Wheel of a servo's second compound gear, which turns above a fixed post. Heights are from the post's top; minus is down.
- Post: 4.4 mm across, widening to 6.9 mm below -2.75. Neither may be touched.
- Its own pinion, hardened steel, stands on the post. The wheel is pressed onto the pinion's lower end: 10 teeth, module 0.4, shift +0.4, turned down to 4.3 mm, from 0 to 1.3, with a shoulder above.
- Driving pinion: 11 teeth, module 0.3, 20 degrees, shift +0.5, axis 9 mm away, teeth from -4.65 to -2.55.
- On that same axis, a 7.4 mm pinion turns from -2.25 to 1.75, a 15.3 mm wheel lies below -4.65, and a 14.5 mm wheel above 1.75.
- Reduction 49:11, backlash 0.06 mm, 0.13 N m at stall, greased. 30,000 a year.

The driving pinion lies well below the seat on the post, so the wheel is a hat. Its crown is pressed onto the pinion at the top, and its brim carries the teeth 4.2 mm lower.

The brim has 49 teeth over 1.5 mm of width, with 0.45 mm to the wheel beneath. The hat's wall must pass between the post and the 7.4 mm pinion. At 9.8 mm outside and 7.8 mm inside it is 1 mm thick, with 0.4 mm to that pinion and about 0.5 mm to the post's wide part.

The teeth carry about 20 N on narrow flanks, so the wheel is 42CrMo4 bar, already heat-treated. It can be turned from both sides, broached and hobbed as it comes, with no hardening afterwards to distort the thin wall.

The 1.2 mm crown has a toothed hole, 0.03 mm tight on the stub's diameter and 0.02 mm on its flanks. This steel can give enough to take both.

The model, in FreeCAD:

```python
"""Second wheel. Hat-shaped: its crown is pressed onto its pinion, 0.1 clear of the post, and its brim carries the teeth.

z = 0 is the brim's underside, which lies at -4.2 from the post's top.
"""

import math
import FreeCAD as App
import Part
from FreeCAD import Vector

MESH_2 = (0.3, 11, 49, 0.5, 0.06)
MESH_3 = (0.4, 10, 35, 0.4, 0.04)
PRESSURE_ANGLE = 20
TOOTH_BREAK = 0.15
ROOT_BLEND = 0.35  # in modules
WHEEL_2_WIDTH = 1.5
STUB_2 = (4.3, 3.3, 0.03)
FLANK_PRESS = 0.02
HAT_D, HAT_BORE, HAT_HEIGHT, HAT_CROWN = 9.8, 7.8, 5.5, 1.2


def turned(outline):
    """A solid of revolution about z through (diameter, z) points."""
    # drawn on the -x side, so that the seam falls in a tooth gap
    points = [Vector(-d / 2, 0, z) for d, z in outline]
    profile = Part.Face(Part.makePolygon(points + points[:1]))
    return profile.revolve(Vector(0, 0, 0), Vector(0, 0, 1), 360)


def pinion_of(mesh):
    return dict(module=mesh[0], teeth=mesh[1], shift=mesh[3], pressure_angle=PRESSURE_ANGLE, backlash=0)


def wheel_of(mesh):
    return dict(module=mesh[0], teeth=mesh[2], shift=-mesh[3], pressure_angle=PRESSURE_ANGLE, backlash=mesh[4])


def outside(gear):
    return gear["module"] * (gear["teeth"] + 2 + 2 * gear["shift"])


def toothed(module, teeth, shift, pressure_angle, backlash):
    """Involute teeth, the first on +x. They run a little past the blank, which gives the tips."""
    angle, pitch = math.radians(pressure_angle), module * teeth / 2
    base, root, tip = pitch * math.cos(angle), pitch + module * (shift - 1.25), pitch + module * (shift + 1.05)
    involute = lambda a: math.tan(a) - a
    half = lambda r: (module * (math.pi / 2 + 2 * shift * math.tan(angle)) - backlash) / (2 * pitch) + involute(angle) - involute(math.acos(min(base / r, 1)))
    point = lambda r, a: Vector(r * math.cos(a), r * math.sin(a), 0)
    blend, step = ROOT_BLEND * module, 2 * math.pi / teeth
    start, foot = max(base, root + blend), half(root + blend) + 0.8 * blend / root
    edges = []
    for k in range(teeth):
        sides = []
        for side in (-1, 1):
            flank = lambda r: point(r, k * step + side * half(r))
            rise = [Part.Arc(point(root, k * step + side * foot), point(root + 0.3 * blend, k * step + side * (foot - 0.5 * blend / root)), flank(root + blend)).toShape()]
            if start > root + blend:
                rise.append(Part.LineSegment(flank(root + blend), flank(start)).toShape())
            rise.append(Part.Arc(flank(start), flank((start + tip) / 2), flank(tip)).toShape())
            sides.append(rise)
        top = Part.Arc(*[point(tip, k * step + side * half(tip)) for side in (-1, 0, 1)]).toShape()
        gap = Part.Arc(*[point(root, a) for a in (k * step + foot, (k + 0.5) * step, (k + 1) * step - foot)]).toShape()
        edges += [*sides[0], top, *reversed(sides[1]), gap]
    return Part.Face(Part.Wire(edges))


def splined_hole(pinion, stub):
    """The hole in a wheel that takes its pinion's turned-down teeth."""
    teeth = toothed(**{**pinion, "backlash": FLANK_PRESS}).extrude(Vector(0, 0, HAT_HEIGHT))
    # turned by half a tooth, so that the seam falls in a tooth gap
    blank = Part.makeCylinder((stub[0] - stub[2]) / 2, HAT_HEIGHT).rotated(Vector(0, 0, 0), Vector(0, 0, 1), 180 / pinion["teeth"])
    return teeth.common(blank)


def wheel(gear, width, mate, stub, hat):
    d, c = outside(gear), TOOTH_BREAK
    blank = turned([*hat[1], (d - 2 * c, 0), (d, c), (d, width - c), (d - 2 * c, width), *hat[0]])
    piece = blank.common(toothed(**gear).extrude(Vector(0, 0, HAT_HEIGHT)))
    return piece.cut(splined_hole(mate, stub))


c, under = TOOTH_BREAK, HAT_HEIGHT - HAT_CROWN
crown = [(HAT_D, WHEEL_2_WIDTH), (HAT_D, HAT_HEIGHT - c), (HAT_D - 2 * c, HAT_HEIGHT), (0, HAT_HEIGHT)]
hollow = [(0, under), (HAT_BORE, under), (HAT_BORE, c), (HAT_BORE + 2 * c, 0)]

result = wheel(wheel_of(MESH_2), WHEEL_2_WIDTH, pinion_of(MESH_3), STUB_2, (crown, hollow))
Part.show(result)
```
